In a welding wire feeder, a sprung lever presses a small roll onto the wire and lifts away for threading. Yearly need: 200.

From the pivot's centre, on the drive plate's face:
- Pivot: shoulder screw, 8 mm shank, 10 mm long under its head.
- Roll: a 626 bearing on an M6 screw, 16 mm across and 20 below.
- Spring: pushes down with 72 N through a cup with a 10 mm foot, 44 mm across, level with the pivot. A 7 mm stud runs through it, its centre 6 mm off the face. To release the lever, the stud swings away from the plate.
- Below, in the lever's own plane, a gear 38 mm in diameter turns, centred 16 across and 45 below.
- A post under the stud reaches up to 13 below the pivot, from 36 to 52 across.

The lever ratio does the work: 72 × 44 / 16 = 200 N on the wire from a small spring.

The shape follows its three points and the gear beneath. The belly that carries the roll's thread ends 25 mm below the pivot, 1 mm above the gear's teeth. The finger towards the spring is 10 mm deep and clears the post by 3. Where the stud passes, 2.3 mm of thickness is left, and half the load bends it with 36 × 4 / 38 = 4 MPa. The same half stands 4.7 mm in front of the strip's middle and twists it, with 36 × 4.7 / 15 = 11 MPa in shear. At the finger's root the bending is 72 × 11 / 160 = 5 MPa. 6061-T6 yields at about 275 MPa, so aluminium is ample. I mill it from 6061-T6 flat bar and anodise it.

It is 9.6 mm thick, which leaves 0.4 mm of play under the 10 mm shoulder screw. The eye is reamed to 8 mm with 4 mm of metal round it.

The stud must swing out, so its hole is a notch, open on the side away from the plate. At 7.4 mm wide it passes the stud but still carries the cup's 10 mm foot on both sides.

CAD program (CadQuery, mm):

```python
"""Pressure arm. Its pivot stands at x = 10, y = 102; x runs across toward the spring, y up, and z = 0 is the drive plate's face."""

import cadquery as cq

WIRE_Z = 72
PLATE_NEAR = -22
ROLL_X = 26
AXLE_D = 8
ARM_PIVOT = (10, 102)
PRESSURE_ROLL = (ROLL_X, WIRE_Z + 10)
ROLL_THREAD_D = 6
STUD_X = 54
ARM_THICK = 10
ARM_TOP = 102
STUD_PIVOT = (PLATE_NEAR - 6, 84.5)
STUD_D = 7
# corners (x, y, radius)
PRESSURE_ARM = [(2, 94, 6), (19, 77, 5), (34, 77, 5), (43, 92, 7), (62, 92, 2), (62, ARM_TOP, 2), (26, ARM_TOP, 7), (17, 110, 6), (2, 110, 6)]

# Outline
arm = (
    cq.Workplane("XY", origin=(0, 0, 0.2))
    .polyline([(x, y) for x, y, _ in PRESSURE_ARM])
    .close()
    .extrude(ARM_THICK - 0.4)
)
for x, y, r in PRESSURE_ARM:
    arm = arm.edges(cq.selectors.NearestToPointSelector((x, y, ARM_THICK / 2))).fillet(r)

# Eye, and the roll's thread at its major diameter
arm = (
    arm.faces(">Z").workplane(origin=(0, 0, 0))
    .pushPoints([ARM_PIVOT]).hole(AXLE_D)
    .faces(">Z").workplane(origin=(0, 0, 0))
    .pushPoints([PRESSURE_ROLL]).hole(ROLL_THREAD_D)
)

# The stud's notch, open at the top face
notch_low = PLATE_NEAR - STUD_PIVOT[0] - STUD_D / 2
notch_high = ARM_THICK + 6
notch = (
    cq.Workplane("XZ", origin=(STUD_X, ARM_TOP, 0))
    .center(0, (notch_low + notch_high) / 2)
    .slot2D(notch_high - notch_low, STUD_D + 0.4, 90)
    .extrude(10)
)

result = arm.cut(notch)
```
